Each toy butterfly has two curled feelers, so we need 60,000 a year, and one shape should serve both sides.

A feeler stands upright in a rubber pad on top of the figure. Datum is the pad's underside. The pad is 3.2 mm thick and has a vertical 5 mm hole. Below the datum there is 6.7 mm of free depth down to a card floor. The child pushes the feeler in from above with up to 25 N, can turn it all round, and expects it to stand up by itself. The figure's height limit leaves 53.6 mm above the datum.

Both ends must also fit the kit's other connections. These are split sockets with an 8.33 mm round seat, an 8.2 mm mouth and a 5.7 mm slot, made to grip an 8.4 mm ball.

The sockets fix the ends: an 8.4 mm ball at each, on a 5.6 mm shaft that passes the slot and fills the 5 mm hole tightly. The foot runs straight for 6 mm from the ball's centre, so it goes square through the pad and the rubber holds it upright.

Above that the rod sways gently and turns over in a hook of 7 mm radius. The crown is 53.7 mm above the foot ball's centre. That centre sits 2.4 mm below the datum, where the ball just clears the card floor, so the crown stands 51.3 mm above the datum, 2.3 mm under the limit. A 25 N push on the crown acts 7.7 mm off the foot's axis, which gives 193 N mm and about 11 MPa of bending. ABS takes that easily.

The whole curve lies in one plane, so a two-plate mould parts there, and turning the piece by 180° makes the other side's feeler. Each ball is cored from below by a 2 mm pin on a slide, since a solid one would tend to mould with a void.

The model, in build123d:

```python
"""Antenna. From the foot ball at the origin up along +z, hooked toward +x; the balls are cored from below. The origin is the foot ball's centre, 2.4 mm below the pad's underside."""

import math
from build123d import *

BALL_D = 8.4
SHAFT_D = 5.6
BALL_PIN_D = 2.0
BALL_PIN_PAST = 1.5  # beyond the ball's centre
ANTENNA_STRAIGHT = 6.0  # square through its pad, so that the rubber holds it upright
ANTENNA_ARCS = [(12, 13), (43, -20), (100, 12), (7, 175), (17, 20)]
DRAFT = 0.5
ORIGIN, Y_AXIS = Vector(0, 0, 0), Vector(0, 1, 0)


def heading(degrees):
    """The direction in the XZ plane that rises so far from +x."""
    return Vector(math.cos(math.radians(degrees)), 0, math.sin(math.radians(degrees)))


def ball_rod(path, neck_r=0.0):
    """A solid round shaft along the path, with the kit's ball at each end."""
    with BuildPart() as rod:
        with BuildSketch(Plane(path @ 0, x_dir=Y_AXIS, z_dir=path % 0)) as section:
            Circle(SHAFT_D / 2)
        sweep(section.sketch, path)
        with Locations(*[Plane(path @ end, x_dir=Y_AXIS, z_dir=path % end) for end in (0, 1)]):
            Sphere(BALL_D / 2)
        if neck_r:
            fillet(rod.edges(Select.NEW), neck_r)
    return rod.part


def ball_pins(path, out, length=BALL_D):
    """The drafted pins that core the balls at the path's ends, and leave toward out."""
    with BuildPart() as pins:
        with Locations(*[Plane(path @ end, z_dir=out).offset(-BALL_PIN_PAST) for end in (0, 1)]):
            Cone(BALL_PIN_D / 2, BALL_PIN_D / 2 + length * math.tan(math.radians(DRAFT)), length, align=(Align.CENTER, Align.CENTER, Align.MIN))
    return pins.part


def antenna_path():
    way = heading(90)
    with BuildLine() as path:
        at = Line(ORIGIN, way * ANTENNA_STRAIGHT) @ 1
        for radius, angle in ANTENNA_ARCS:
            chord = way.rotate(Axis.Y, angle / 2) * 2 * radius * math.sin(math.radians(abs(angle) / 2))
            TangentArc(at, at + chord, tangent=way)
            at, way = at + chord, way.rotate(Axis.Y, angle)
    return path.wire()


rod, pins = ball_rod(antenna_path()), ball_pins(antenna_path(), heading(-90))
with BuildPart() as antenna:
    add(rod)
    add(pins, mode=Mode.SUBTRACT)

result = antenna.part
```
